The upper frame of a lift table has two long steel rails, 60 mm high, with 450 mm between their inner faces. One of these parts closes the frame at each end, flush with the rails' ends, and keeps the rails parallel and upright.

The load's rollers stand outboard of the points that support the rails, so each rail tries to roll over. Up to 200 Nm of that reaches each end of the frame as bending. At the front, scissor rollers run between the rails to within 58 mm of the frame's outer end. Ribs under the moving top pass 10.5 mm above the rails.

Mass matters, as the whole table is pushed by hand. Make 1,000 a year.

What arrives here is bending from the rails, and a closed tube carries that with little mass. I take rectangular tube 60 high, to match the rails and stay under the passing ribs, and 50 wide, which leaves 8 in front of the scissor rollers.

With a 2 mm wall the section modulus is about 7,560 mm3, so 200 Nm gives 26 N/mm2. A thicker wall would only add weight; this piece weighs about 1.5 kg.

It is sawn square to 450 from S355 tube, fits between the rails and is welded to both. That shuts the tube, so a 3 mm hole in the middle of one 50 wide wall lets the heated air out. There is nothing else to machine, and it is coated with the frame.

CAD program (CadQuery, mm):

```python
"""Frame end."""

import cadquery as cq

WELD_VENT = 3  # in a tube that is welded shut
LIGHT_WALL = 2
FRAME_H = 60
FRAME_TUBE_W = 50
FRAME_IN = 225


def make_box_tube(w, h, length, wall):
    """Rectangular tube along z."""
    outer = cq.Workplane("XY").rect(w, h).extrude(length).edges("|Z").fillet(1.5 * wall)
    inner = (
        cq.Workplane("XY")
        .rect(w - 2 * wall, h - 2 * wall)
        .extrude(length)
        .edges("|Z")
        .fillet(0.5 * wall)
    )
    return outer.cut(inner)


tube = make_box_tube(FRAME_TUBE_W, FRAME_H, 2 * FRAME_IN, LIGHT_WALL)

vent = cq.Workplane("XZ", origin=(0, 0, FRAME_IN)).circle(WELD_VENT / 2).extrude(-FRAME_H)

result = tube.cut(vent)
```
